Background: this plate closes a reducer's output cage and holds the upper ends of two crankshafts. Heights run from its underside, angles from the crank line.
- It stands on six 30 mm posts on a 61.25 mm radius, at 45, 90, 135, 225, 270 and 315 degrees. Those at 90 and 270 have 10 mm dowels, 61.25 and 58.25 mm from the axis, standing 15 mm proud. The other four have M10 threads.
- Main bearing: inner ring of 164 mm bore, up to 16.5 mm, with a 0.5 mm shim on top that the plate presses down. The shim may need changing later.
- Crank bearings: 35 mm outer rings at 2.25 to 12.25 mm, 61.25 mm either side of the axis, each held down by a 6.25 mm ring. They go in from above.
- Input gear's bearing, 72 x 9 mm, flush with the top. It must slide in and out by hand.
- Gears turn from 25.5 mm up. A 36 mm tube passes through the middle.
- It passes on 1,225 N m. 2,000 a year.

Everything on this plate must line up with the part below, so it is sand-cast in steel, turned all over, then dowelled and screwed to its own carrier and ground with it.

It is 24.5 mm thick, which leaves 1 mm under the gears. The lower 17 mm fit the main bearing. Above that a 168 mm collar stands 2 mm over the bearing's bore and presses on the shim.

The screw heads sink 11 mm deep and stay clear of the gears, with 13.5 mm of plate under them. Two M8 threads beside the dowels bear on the posts, so the plate can be jacked off the dowels for a new shim.

The crank seats are plain through bores. A circlip groove 37 mm across holds each ring down. The input bearing's seat is 0.02 mm over size, so it slides by hand.

The wall between crank seat and main bearing is only 3.25 mm.

The part in build123d (millimetres):

```python
"""Carrier plate."""

from math import cos, hypot, radians, sin
from build123d import *

EDGE = 0.5  # lead-in and broken edge
TIGHT = 0.01  # k5 to m5 journal in a bearing's ring
STAGE_MODULE, SUN_TEETH, SPUR_TEETH = 1.25, 61, 37
CRANK_R = STAGE_MODULE * (SUN_TEETH + SPUR_TEETH) / 2
CRANK_ANGLES = (0, 180)
MAIN_BORE = 164
MAIN_W = 17
MAIN_OUTER_W = 14
TAPER_OD = 35
TAPER_W = 11.75
WASHER_T = 1
CENTRE_OD = 72
CENTRE_W = 9
CUP_SEAT_D = TAPER_OD - 0.01
CENTRE_SEAT_D = CENTRE_OD + 0.02  # G6: the centre gear slides into mesh by hand
HOUSING_H = 64
PIN_RING_TOP = HOUSING_H - MAIN_OUTER_W
HOUSING_Z = 4  # the output face stands proud
DISCS_TOP = HOUSING_Z + PIN_RING_TOP
PLATE_GAP = 0.5
PLATE_Z, PLATE_TOP = DISCS_TOP + PLATE_GAP, 79
SCREW_ANGLES, DOWEL_ANGLES = (45, 135, 225, 315), (90, 270)
DOWEL_D = 10
DOWELS_Y = (CRANK_R, 3 - CRANK_R)  # one stands off its post's middle: the plate goes back only as it was ground with the carrier
PLATE_D, PLATE_H = 168, PLATE_TOP - PLATE_Z
SHIM_T = 0.5
PLATE_SHOULDER = DISCS_TOP + MAIN_W + SHIM_T - PLATE_Z
PLATE_BORE_D, PLATE_RECESS_D, PLATE_RECESS_H = 67, 80, 10
SCREW_HOLE_D, SCREW_HEAD_HOLE_D, SCREW_HEAD_HOLE_H = 11, 18, 11
JACK_THREAD, JACK_R = 8, CRANK_R + 11  # two screws here bear on the dowels' posts and lift the plate off
UPPER_CUP_TOP = DISCS_TOP + WASHER_T + TAPER_W
PRELOAD_T = 6.25
BORE_CLIP_T, BORE_GROOVE_D, BORE_GROOVE_W = 1.5, 37, 1.6  # DIN 472 35 x 1.5, groove 37 H12 x 1.6 H13
BORE_CLIP_Z = UPPER_CUP_TOP + PRELOAD_T


class Radius(float):
    """Marks a corner as rounded; a plain number there is a chamfer."""


PLATE_OUTSIDE = [
    (MAIN_BORE + TIGHT, 0, 0.3), (MAIN_BORE + TIGHT, PLATE_SHOULDER), (PLATE_D, PLATE_SHOULDER, 0.3), (PLATE_D, PLATE_H, EDGE)]
PLATE_INSIDE = [
    (PLATE_RECESS_D, 0, EDGE), (PLATE_RECESS_D, PLATE_RECESS_H), (PLATE_BORE_D, PLATE_RECESS_H, EDGE),
    (PLATE_BORE_D, PLATE_H - CENTRE_W), (CENTRE_SEAT_D, PLATE_H - CENTRE_W), (CENTRE_SEAT_D, PLATE_H, EDGE)]


def polar(r, angle):
    return r * cos(radians(angle)), r * sin(radians(angle))


def on_circle(r, angles, z=0):
    return [(*polar(r, angle), z) for angle in angles]


def chamfered(corners):
    """The points of a closed outline with its chamfers laid in; rounded corners keep their radius."""
    points = []
    for k, (d, z, *edge) in enumerate(corners):
        if not edge or isinstance(edge[0], Radius):
            points.append((d, z, *edge))
            continue
        for to_d, to_z, *_ in (corners[k - 1], corners[(k + 1) % len(corners)]):
            share = edge[0] / hypot((to_d - d) / 2, to_z - z)
            points.append((d + (to_d - d) * share, z + (to_z - z) * share))
    return points


def half_section(outside, inside=None):
    """The half section of a turned piece, in the XZ plane; solid if it has no inside."""
    inside = inside or [(0, outside[0][1]), (0, outside[-1][1])]
    points = chamfered(outside + inside[::-1])
    face = Face(Wire.make_polygon([(d / 2, 0, z) for d, z, *_ in points]))
    for d, z, radius in (point for point in points if len(point) == 3):
        face = face.fillet_2d(radius, [face.vertices().sort_by_distance((d / 2, 0, z))[0]])
    return face


groove_top = BORE_CLIP_Z + BORE_CLIP_T - PLATE_Z
with BuildPart() as plate:
    revolve(half_section(PLATE_OUTSIDE, PLATE_INSIDE), Axis.Z)
    with Locations(on_circle(CRANK_R, CRANK_ANGLES, PLATE_H)):  # seats of the upper tapered bearings
        CounterSinkHole(CUP_SEAT_D / 2, CUP_SEAT_D / 2 + EDGE, PLATE_H, 90)
    with BuildSketch(Plane.XY.offset(groove_top)):  # circlip grooves
        with Locations(on_circle(CRANK_R, CRANK_ANGLES)):
            Circle(BORE_GROOVE_D / 2)
    extrude(amount=-BORE_GROOVE_W, mode=Mode.SUBTRACT)
    with Locations(on_circle(CRANK_R, SCREW_ANGLES, PLATE_H)):
        CounterBoreHole(SCREW_HOLE_D / 2, SCREW_HEAD_HOLE_D / 2, SCREW_HEAD_HOLE_H, PLATE_H)
    for face in (Plane.XY.offset(PLATE_H), Plane(origin=(0, 0, 0), x_dir=(1, 0, 0), z_dir=(0, 0, -1))):
        with Locations(face), Locations([(0, y * face.y_dir.Y) for y in DOWELS_Y]):
            CounterSinkHole(DOWEL_D / 2, DOWEL_D / 2 + EDGE, PLATE_H, 90)
    with Locations(on_circle(JACK_R, DOWEL_ANGLES, PLATE_H)):  # jacking threads
        CounterSinkHole(JACK_THREAD / 2, JACK_THREAD / 2 + 0.3, PLATE_H, 90)

result = plate.part
```
